Needed: 96,000 pistons a year, eight to a pipette, each carrying a silicone lip seal through a 5 mm bore. Take the upper face of the 0.5 mm holding clip as datum: its slot is 2.3 mm wide, and above it is a pocket 3.75 mm across and 1.95 mm deep, which also holds an O-ring of 1 mm cord; the parallel bore starts 32.8 mm below the datum with the piston up, and after 22.3 mm of travel the bore's floor is 36.0 mm below it. The seal has a 2.0 mm bore, is 2.0 mm high and 3.2 mm across at its lower hub, and its lip sits 0.3 to 0.55 mm above its underside; it drags with up to 1.1 N when dry, no air may pass under it, and everything is steamed at 121 °C.

What matters here is a clean seat for the seal and a stem that stays straight through repeated steaming. PEI stays stiff at 121 °C, and moulding suits 96,000 a year.

- **Seal seat:** the groove is 2.2 mm across and 1.9 mm high, so it stretches the seal's bore by 10% and squeezes its height by 0.1 mm. I mould it with stock and turn it, because flash across the seat would let air past.
- **Lands:** a 4.6 mm land backs the seal on the way down and clears the bore by 0.2 mm a side. The lower land is only 3.2 mm, with a bevelled nose, so the seal can be stretched over it.
- **Length:** the nose ends 35.7 mm below the datum, 0.3 mm short of the floor.
- **Upper end:** the 2 mm neck and 3.6 mm head are loose in slot and pocket, so the piston can find its bore. The O-ring, squeezed to 0.75 mm, holds it down without play.

The model, in OpenSCAD:

```openscad
// Piston. Its origin is under the seal. The groove is moulded with stock and turned, so that no flash crosses the seat

$fn = 96;

STROKE = 15.3;
BLOW_OUT = 2;
EJECT = 5;
TRAVEL = STROKE + BLOW_OUT + EJECT;
BORE_Z = 60.7;
SEAL_Z = BORE_Z + TRAVEL + 1.3;
SEAL_H = 2;
SEAL_SEAT = 2.2;
CROSSBAR_Z = 119;
CLIP_T = 0.5;
STEM = 3;
STEM_NECK = 2;
PISTON_HEAD = 1.2;

GROOVE_H = SEAL_H - 0.1;
stock = 0;

clip = CROSSBAR_Z - SEAL_Z;
groove = SEAL_SEAT / 2 + stock;
low = stock;
high = GROOVE_H - stock;

module piston() {
    rotate_extrude()
        polygon([
            [0, -1],
            [1.3, -1],
            [1.6, -0.6],
            [1.6, low],
            [groove, low],
            [groove, high],
            [2.3, high],
            [2.3, SEAL_H + 1],
            [STEM / 2, SEAL_H + 1.8],
            [STEM / 2, clip - CLIP_T - 0.3],
            [STEM_NECK / 2, clip - CLIP_T - 0.3],
            [STEM_NECK / 2, clip],
            [1.8, clip],
            [1.8, clip + PISTON_HEAD],
            [0, clip + PISTON_HEAD]
        ]);
}

piston();
```
